Design the block that a syringe plunger moves along the handle of a toy claw to work both jaws, 20,000 a year. Measured from the line of its two link pivots, which lie 15 mm apart on pins with legs of 2.5 x 1.1 mm, the plunger's thumb disc, 14 mm across and 1.8 mm thick, is centred 10.7 mm to the rear with its axis 7.25 mm above the handle; it pushes forward with up to 50 N, pulls back with up to 13 N, and its ribbed stem must stay down on the block. The links lie on top, 4.2 mm above the handle, and a 3 mm thick guide on edge below the centreline grips the block with one prong that ends 1.8 mm ahead of the pivot line and another that starts 15 mm behind it.

The disc has to push and pull, so it stands in a slot across the block, 2.2 x 15.5 mm. The piece is 3 mm plywood, laser-cut, and hangs 1.2 mm above the handle, which leaves room for a 1 mm cable tie underneath.

The 50 N push lands on the slot's front wall, with 11.4 mm of wood between it and the front notch. The pull lands on a strip only 3.2 mm deep on the centreline, between the slot and the tail notch. The face grain therefore runs across the block, along that strip.

Behind the strip the block narrows to a neck 15 mm wide and 3.7 mm long. A 2.5 mm tie goes round neck and stem there, and the 22.5 mm tail keeps it from slipping off. The guide's notches are 3.3 mm wide, so that thicker sheet still fits. The body is 33 mm wide, and its pivot holes are 2.8 mm.

The part in OpenSCAD (millimetres):

```openscad
// Slider.

$fn = 96;

PLY = 3;
F = [33, 7.5];  // curved link on slider
PIVOT_HOLE = 2.8;  // just passes the corners of a split pin's legs
SLIDER_W = 33;
SLIDER_FRONT = -5.3;
SLIDER_BACK = 14.3;
SLIDER_FRONT_R = 4;
SLIDER_BACK_R = 2.5;
NECK_W = 15;
NECK_END = 18;
TAIL_W = 22.5;
TAIL_END = 20.5;
DISC_AT = 10.7;
DISC_SLOT = [2.2, 15.5];
KEY_NOTCH_W = PLY + 0.3;  // takes the key at any thickness that the sheet comes in
// they end under the key's hook and under the plunger
FRONT_NOTCH_END = -1.8;
TAIL_NOTCH_END = 15;
eps = 0.01;

// rectangle from x = start to x = end, centred on the x axis
module along(start, end, width) {
    translate([start, -width / 2]) square([end - start, width]);
}

module body() {
    hull() for (side = [-1, 1]) {
        translate([SLIDER_FRONT + SLIDER_FRONT_R, side * (SLIDER_W / 2 - SLIDER_FRONT_R)])
            circle(SLIDER_FRONT_R);
        translate([SLIDER_BACK - SLIDER_BACK_R, side * (SLIDER_W / 2 - SLIDER_BACK_R)])
            circle(SLIDER_BACK_R);
    }
}

module outline() {
    difference() {
        union() {
            body();
            along(SLIDER_BACK - eps, NECK_END + eps, NECK_W);
            along(NECK_END, TAIL_END, TAIL_W);
        }
        translate([DISC_AT, 0]) square(DISC_SLOT, center = true);
        along(SLIDER_FRONT - eps, FRONT_NOTCH_END, KEY_NOTCH_W);
        along(TAIL_NOTCH_END, TAIL_END + eps, KEY_NOTCH_W);
        for (y = [F[1], -F[1]])
            translate([0, y]) circle(d = PIVOT_HOLE);
    }
}

linear_extrude(PLY) outline();
```
